Casualties and crew hold a rescue buoy by a grip on each side. Each grip is a closed loop made of two identical pieces that meet on its middle plane, one turned by 180°. Please design that piece.

Take the hull's seat plane as z = 0, with x along the grip from its centre.
- The hull is linear LDPE. It offers two flat round seats, 39 mm across, at x = -73 and +73.
- Between the seats the hull's surface rises to z = 4.
- A gloved hand needs 33 mm of height above the hull and 85 mm of width.
- Load: 170 N straight away from the hull on the whole grip, half of it on each piece.

It lives in sun and salt water and gets knocked about. Quantity: 6,000 a year.

UV-stabilised linear LDPE is the choice: it stands the sun, where plain LDPE turns brittle, and being the hull's own plastic it lets the feet be hot-plate welded to the hull, and the two halves to each other. Split on its middle plane, the hollow loop becomes an open channel that a two-part injection mould releases.

- The bar is 25 mm across with its axis at z = 54. That leaves 54 - 12.5 - 4 = 37.5 mm for the hand.
- The wall is 4 mm. Taken as a simple beam over 146 mm, the joined bar bends with 170 x 146 / 4 = 6,200 N mm. Its section modulus is 1,206 mm³, so the stress is 5.1 MPa.
- The posts flare from about 27 mm to 39 mm at the feet, which fills the seats and lengthens the weld.
- The feet carry a slight draft that melts away in the weld.

The part in build123d (millimetres):

```python
"""Side grip. Half a grip. Two are hot-plate welded together and then to the hull, whose mould has no slides"""

import functools
import math
from build123d import *

GRIP_WALL = 4
GRIP = [(73, 0, 19.5), (73, 3, 18.8), (72.5, 11, 16), (70.5, 25, 13.6), (65, 39, 12.8), (54, 49, 12.5), (39, 53.5, 12.5), (20, 54, 12.5), (0, 54, 12.5)]


def tan(angle):
    return math.tan(math.radians(angle))


def lofted(wires):
    """A smooth solid through the wires; it is lofted about its first point, which keeps its first seam true."""
    start = wires[0].edges()[0] @ 0
    return Solid.make_loft([wire.translate(-start, transform=True) for wire in wires]).translate(start, transform=True)


def ramp(t):
    t = min(max(t, 0), 1)
    return t * t * (3 - 2 * t)


@functools.cache
def grip_form(wall=0):
    rows = [(-x, z, r) for x, z, r in GRIP] + GRIP[-2::-1]
    rings = []
    for k, (x, z, r) in enumerate(rows):
        (x0, z0, r0), (x1, z1, r1) = rows[max(k - 1, 0)], rows[min(k + 1, len(rows) - 1)]
        way = Vector((x1 - x0) * ramp(z / 20), 0, z1 - z0)
        rings.append(Wire.make_circle(r - wall * math.hypot(1, 1.8 * (r1 - r0) / math.hypot(x1 - x0, z1 - z0)), Plane((x, 0, z), x_dir=(0, 1, 0), z_dir=way)))
    return lofted(rings)


with BuildPart() as grip:
    add(grip_form())
    add(grip_form(GRIP_WALL), mode=Mode.SUBTRACT)
    split(bisect_by=Plane.XZ, keep=Keep.BOTTOM)
    split(bisect_by=Plane((0, 0, 0.02), z_dir=(0, -tan(0.55), 1)))  # the feet's draft melts away in the weld

result = grip.part
```
